- Carries the line's name on the right-hand side of a gantry, between the front beam and a post further back.
- Datum: the corner where the board's plane meets the beam's rear face, at the height of the beam's underside.
- Beam: two M6 threads in its rear face, 35 mm inward from the board's plane, at heights of 70 and 150 mm.
- Post: its side face lies in the board's plane, with two M6 threads 1,165 mm behind the beam, at heights of 40 and 80 mm.
- Loads: its own weight, and a hand leaning on it with 50 N.
- Must be readable from the aisle and stand coolant mist.
- Eight a year.

The two fixing faces stand at right angles, so one sheet with one fold reaches both and needs no bracket. It is 3 mm S235, laser-cut, folded once and painted dark.

The long face is 1,180 mm by 145 mm, which ends 15 mm past the post's screws. The folded flange is 55 mm deep and lies on the beam. All four holes are slots of 6.6 by 14 mm for M6, lengthwise at the post and upright in the flange, with washers under the screw heads. Round 6.6 mm holes would give only 0.3 mm each way. That is too little: beam and post stand on separate welded frames, and the beam alone can shift 0.75 mm in its own screw holes. The slots take up 4 mm each way in length and height, and the sheet bends to follow small errors sideways.

A 50 N push in the middle bends the sheet by about FL³/192EI = 6 mm, and it springs back. That is acceptable for a sign, so I add no stiffening folds and the face stays plain for lettering. The board weighs about 4 kg.

The model, in OpenSCAD:

```openscad
// Name board.

$fn = 96;

CLEAR_M6 = 6.6;
PORTAL_X = 1300;
BOARD_Z = [20, 165];
BOARD_FLANGE = 55;
BOARD_BOLT = 35;
BOARD_BOLT_Z = [70, 150];
SHEET = 3;
SHEET_R = 3;
POST_BOLT_Z = [40, 80];
BOARD_SLOT = 14;  // lets an M6 screw stand 4 off to each side
BEAM_W = 200;
CAM_EDGE = 15;

length = PORTAL_X - BOARD_BOLT + CAM_EDGE - BEAM_W / 2;
eps = 0.01;

function arc(c, r, from, to, n = $fn / 4) =
    [for (i = [0:n]) let (a = from + (to - from) * i / n) c + r * [cos(a), sin(a)]];

// Section of a sheet with a flange up at x = 0.
module folded(width, near, t, radius) {
    bend = [radius + t, radius + t];
    polygon(concat(
        [[0, near]],
        arc(bend, radius + t, 180, 270),
        [[width, 0], [width, t]],
        arc(bend, radius, 270, 180),
        [[t, near]]
    ));
}

module slot(overall, d) {
    hull()
        for (side = [-1, 1])
            translate([side * (overall - d) / 2, 0])
                circle(d = d);
}

module name_board() {
    difference() {
        translate([0, 0, BOARD_Z[0]])
            linear_extrude(BOARD_Z[1] - BOARD_Z[0])
                folded(length, BOARD_FLANGE, SHEET, SHEET_R);

        // lengthwise at the post
        for (z = POST_BOLT_Z)
            translate([length - CAM_EDGE, SHEET / 2, z])
                rotate([90, 0, 0])
                    linear_extrude(SHEET + 2 * eps, center = true)
                        slot(BOARD_SLOT, CLEAR_M6);

        // upright in the flange
        for (z = BOARD_BOLT_Z)
            translate([SHEET / 2, BOARD_BOLT, z])
                rotate([90, 0, 90])
                    linear_extrude(SHEET + 2 * eps, center = true)
                        rotate(90)
                            slot(BOARD_SLOT, CLEAR_M6);
    }
}

name_board();
```
